This part carries the push of a circuit breaker's handle crank to the latch that moves the contacts, turning in a 1.7 mm hole in each, with 9.5 mm between the hole centres. Measured from the pole's middle plane, the crank is solid from 0.9 to 5.1 mm and the latch from 2.6 to 4.6 mm; the latch's pin head, which the part crosses as the latch folds, reaches 5.4 mm, the housing wall stands at 7.15 mm, the moving contact below the latch reaches 0.8 mm, and a light spring must bear on the part at 2.3 mm. With the contacts closed it pushes about 21 N (224 N mm on the contact carrier over an arm of 10.8 mm), it must last 5,000 operations at -5 to +40 °C, and 1,000,000 are needed a year.

Both holes open toward the same wall, so a U of wire can drop into them from one side. The wall then keeps it in, and neither end needs a head.

The bridge runs from 5.45 to 6.95 mm. It clears the pin head by 0.05 mm and the wall by 0.2 mm. The legs end at 1.4 mm, which is 0.6 mm short of the contact and still leaves 1.2 mm below the latch for the spring to bear on.

Because the bridge lies beside the line of force, the wire bends. At worst the latch bears at its far edge, 3.6 mm from the bridge's middle: 21 N x 3.6 mm / 0.33 mm³ = 230 MPa. Cold-drawn stainless 304 of 1.5 mm, with a yield of 500 MPa, takes that; a 1 mm wire would see 770 MPa.

The corners' middle radius of 1.5 mm keeps the leg straight over the latch's full thickness.

The model, in FreeCAD:

```python
"""Link. From the handle's crank, at the origin, to the latch's knee."""

import math

import FreeCAD as App
import Part
from FreeCAD import Vector


def polar(r, angle):
    a = math.radians(angle)
    return Vector(r * math.cos(a), r * math.sin(a), 0)


HANDLE = Vector(0, 57.6, 0)
PIVOT = Vector(-9, 40, 0)
CRANK_R, CRANK_A = 5.9, 276
LINK_D, LINK_Z, LINK_LEG, LINK_BEND = 1.5, 6.2, 4.8, 1.5
LATCH_R = 13.2
LATCH_A = 104
KNEE_R = 3.8
KNEE_A = -28
CRANK, LATCH_AT, KNEE = polar(CRANK_R, CRANK_A), polar(LATCH_R, LATCH_A), polar(KNEE_R, KNEE_A)
LINK = PIVOT + LATCH_AT + KNEE - HANDLE - CRANK

length = LINK.Length
foot = LINK_Z - LINK_LEG
shoulder = LINK_Z - LINK_BEND
# from a bend's corner to the middle of its arc, along x and z
inset = LINK_BEND * (1 - math.sqrt(0.5))

path = Part.Wire([
    Part.LineSegment(Vector(0, 0, foot), Vector(0, 0, shoulder)).toShape(),
    Part.Arc(
        Vector(0, 0, shoulder),
        Vector(inset, 0, LINK_Z - inset),
        Vector(LINK_BEND, 0, LINK_Z),
    ).toShape(),
    Part.LineSegment(Vector(LINK_BEND, 0, LINK_Z), Vector(length - LINK_BEND, 0, LINK_Z)).toShape(),
    Part.Arc(
        Vector(length - LINK_BEND, 0, LINK_Z),
        Vector(length - inset, 0, LINK_Z - inset),
        Vector(length, 0, shoulder),
    ).toShape(),
    Part.LineSegment(Vector(length, 0, shoulder), Vector(length, 0, foot)).toShape(),
])
profile = Part.Wire(Part.makeCircle(LINK_D / 2, Vector(0, 0, foot)))

result = path.makePipeShell([profile], True, False)
Part.show(result)
```
